Between a hip exoskeleton's hard thigh pad and the wearer's trousers there must be something soft.

- The pad's inner face is a part cylinder of 78 mm radius with a vertical axis. Seen from the front it is 76 mm wide and 74 mm high, with 32 mm corners.
- The thigh behind it has a radius of about 74 mm.
- The drive presses the pad on the thigh with up to 37 N, many times a minute.
- No hard edge may touch the leg, and the soft part must not peel off when trousers rub along it.
- It is replaced when worn.

40 a year, plus spares.

Foam sheet 4 mm thick fills the space between the pad's 78 mm radius and the thigh's 74 mm. It bends easily to that curve, so a flat blank is enough and nothing has to be moulded. Blanks are cut from sheet and glued in, and a worn one can be peeled off and replaced.

Seen from the front, the liner is 72 × 70 mm with 30 mm corners, 2 mm inside the pad's outline all round. The pad then backs the glued edge all round, and the foam's thickness keeps the pad's rim off the leg.

The area is about 43 cm². At 37 N the mean pressure is 37 / 0.0043 = 8.6 kPa. That is too much for soft upholstery foam, which gives way by 40% at about 4 kPa and would let the pad's rim down toward the leg. So the sheet must be a closed-cell foam, such as EVA, that takes at least 30 kPa at 25% squeeze; at 8.6 kPa it gives by only some 0.3 mm. The large corners follow the pad and leave no points at which peeling could start.

The model, in FreeCAD:

```python
"""Pad liner."""

import math
import FreeCAD as App
import Part
from FreeCAD import Vector

THIGH_R = 74
LINER_T = 4
PAD_W = 76
PAD_H = 74
PAD_CORNER = 32

PAD_R = THIGH_R + LINER_T


def pad_outline(x, less=0):
    """The pad's outline on the liner's outer face, projected from the thigh's axis onto the plane at x."""
    corner = PAD_CORNER - less
    across = PAD_W / 2 - less - corner
    up = PAD_H / 2 - less - corner
    steps = 24
    corners = []
    for start, side, top in ((0, 1, 1), (90, -1, 1), (180, -1, -1), (270, 1, -1)):
        points = []
        for i in range(steps + 1):
            angle = math.radians(start + 90 * i / steps)
            y = side * across + corner * math.cos(angle)
            z = top * up + corner * math.sin(angle)
            points.append(Vector(x, abs(x) * y / math.sqrt(PAD_R**2 - y**2), z))
        corners.append(points)

    edges = []
    for i, points in enumerate(corners):
        curve = Part.BSplineCurve()
        curve.interpolate(Points=points, Parameters=[j / steps for j in range(steps + 1)])
        edges.append(curve.toShape())
        edges.append(Part.LineSegment(points[-1], corners(i + 1) if callable(corners) else corners[(i + 1) % 4][0]).toShape())
    return Part.Wire(edges)


# A soft sheet around the thigh, cut square to its faces
sheet = Part.makeCylinder(PAD_R, 100, Vector(0, 0, -50)).cut(
    Part.makeCylinder(THIGH_R, 100, Vector(0, 0, -50))
)
prism = Part.makeLoft([pad_outline(-60, 2), pad_outline(-80, 2)], True, True)
liner = sheet.common(prism)

result = liner
Part.show(result)
```
